This post carries one leg of a platform's top rail. The rail stands upright, or is lifted and laid outward. Heights are from the post's foot.

- Socket: 41 mm square inside, up to 100 mm, with 9 mm cross holes at 55 and 85 mm in the wall that faces the deck's nearer end. Its M8 bolts screw into a nut plate, 12 mm thick, that is welded inside the post's foot on that side.
- Rail leg: 30 mm round, inside the post, on a 12 mm cross pin, with 32 mm of leg below the pin.
- Pin: at 650 mm with the rail upright, lifted to 846 mm for laying out.
- Laid out, the leg rests on a ledge on the post's outer face, top at 831 mm.

Loads: 500 N outward at 928 mm, or 400 N down on the laid-out rail, 278 mm from the pin. Rain. 800 a year.

Since the rail's leg slides inside the post, the post is box tube. 40 x 40 x 3 fits the socket and leaves 2 mm round the leg. At the socket's mouth 500 N x 828 mm = 414 N m gives 86 MPa, well within S355.

The rest is milled for the rail's movement:
- A 12.6 mm slot through front and rear walls guides the pin from 650 to 846 mm.
- A notch in the outer wall, 32 mm wide and open at the top, lets the leg swing out. Its floor is level with the ledge.
- A window in the inner wall, 32 mm wide and 70 mm high, lets the leg's tail swing in.

The post is 871 mm long. That leaves 19 mm of wall above the slot, which holds the pin down when someone leans on the laid-out rail. Holes of 9 mm, drilled through both walls at 55 and 85 mm, take the socket's bolts.

The model, in CadQuery:

```python
"""Rail post."""

import cadquery as cq

POST_Z = (1712, 2583)
POST_TUBE = (40, 40, 3)
SOCKET_BOLT_Z = (1797, 1767)
RAIL_D = 30
RAIL_BOLT_Z = 2362
RAIL_LIFT = 196
RAIL_PIN = 12
POST_SLOT = 12.6
POST_NOTCH = 32
POST_WINDOW = 38
FOLD_Z = RAIL_BOLT_Z + RAIL_LIFT
LEDGE_Z, SLOT_Z = FOLD_Z - RAIL_D / 2, (RAIL_BOLT_Z + (POST_SLOT - RAIL_PIN) / 2, FOLD_Z - (POST_SLOT - RAIL_PIN) / 2)


def box_section(width, height, wall, length):
    outer = cq.Workplane("XY").rect(width, height).extrude(length).edges("|Z").fillet(1.5 * wall)
    inner = (
        cq.Workplane("XY")
        .rect(width - 2 * wall, height - 2 * wall)
        .extrude(length)
        .edges("|Z")
        .fillet(wall / 2)
    )
    return outer.cut(inner)


low, top = POST_Z
bolt_holes = (
    cq.Workplane("XZ")
    .pushPoints([(0, z - low) for z in SOCKET_BOLT_Z])
    .circle(4.5)
    .extrude(POST_TUBE[1], both=True)
)
slot = (
    cq.Workplane("XZ")
    .center(0, sum(SLOT_Z) / 2 - low)
    .slot2D(SLOT_Z[1] - SLOT_Z[0] + POST_SLOT, POST_SLOT, 90)
    .extrude(POST_TUBE[1], both=True)
)
# the notch that the rail's leg swings out through
notch = (
    cq.Workplane("YZ")
    .center(0, top - low)
    .rect(POST_NOTCH, 2 * (top - LEDGE_Z))
    .extrude(POST_TUBE[0])
    .edges("|X")
    .fillet(3)
)
# the window for its tail
window = (
    cq.Workplane("YZ")
    .center(0, FOLD_Z - POST_WINDOW / 2 - low)
    .slot2D(POST_WINDOW + POST_NOTCH, POST_NOTCH, 90)
    .extrude(-POST_TUBE[0])
)

post = box_section(*POST_TUBE, top - low).cut(bolt_holes).cut(slot).cut(notch).cut(window)

result = post
```
